Inside the wheel spindle of a grinding machine, two pairs of 7210 bearings stand 262 mm apart, and a spacer must carry the locknut's clamping force from the inner rings of one pair to those of the other. The spindle's 50 mm bearing seats reach 4 mm into this gap at each end and are relieved to 49.4 mm between; the inner rings are 62.8 mm across, the fixed outer rings begin at 63.4 mm, and a fixed spring washer of 74 mm bore surrounds the rear end. The clamping must stay well above the bearings' 900 N preload, everything turns at up to 1,900 rpm and grows warm, and any bend in the spindle shows in the ground thread; 40 spindles are built a year, with one spacer each.

What matters most here is that the two end faces are parallel: if one leans, the locknut bends the spindle. The spacer is therefore a plain tube with nothing on it to upset balance or clamping. It is turned half from each end. Turning it round in the chuck can leave the ends some hundredths of a millimetre out of parallel, so once the bore is honed, both end faces are ground in one setting on a mandrel, parallel within 0.003 mm.

The bore is honed to 50.1 mm. It slides over the bearing seats with about 0.1 mm of play and is centred by the 4 mm of seat at each end, while the relieved shaft between stays clear.

At 60 mm outside, the ends bear on the inner rings only and keep 1.7 mm from the fixed outer rings. The wall is 5 mm thick. Even a clamping force of ten times the preload gives just 9,000 N / 763 mm² = 12 MPa on the chamfered ends.

C45 tube grows with heat as the steel spindle does, so the clamping stays. With both 20 degrees warmer, an aluminium spacer would outgrow the shaft by 262 x 0.000012 x 20 = 0.06 mm.

The part in build123d (millimetres):

```python
"""Bearing spacer."""

from build123d import *

WHEEL_BEARINGS = (70, 90, 372, 392)
ADD = Mode.ADD


def outline(plane, corners):
    """A polygon of (u, v) or (u, v, radius) corners."""
    with BuildSketch(plane) as sketch:
        Polygon(*[c[:2] for c in corners], align=None)
        for u, v, *radius in corners:
            if radius and radius[0]:
                fillet(sketch.vertices().sort_by_distance((u, v, 0))[0], radius[0])
    return sketch.sketch


def turned(corners, mode=ADD, axis=Location()):
    """A solid of revolution from (radius, station) corners."""
    revolve(outline(Plane.XZ, corners).moved(axis), Axis.Z.located(axis), mode=mode)


def stepped(start, *steps, bore=0, edge=0.5, mode=ADD, axis=Location()):
    """A shaft or ring from (diameter, end) steps, with its two ends chamfered."""
    corners, z = [], start
    for d, end in steps:
        corners += [(d / 2, z), (d / 2, end)]
        z = end
    if edge:
        first, last = corners[0][0], corners[-1][0]
        corners = [(first - edge, start), (first, start + edge), *corners[1:-1], (last, z - edge), (last - edge, z)]
    turned([(bore / 2, start), *corners, (bore / 2, z)], mode, axis)


with BuildPart() as spacer:
    stepped(0, (60, WHEEL_BEARINGS[2] - WHEEL_BEARINGS[1] - 20), bore=50.1)

result = spacer.part
```
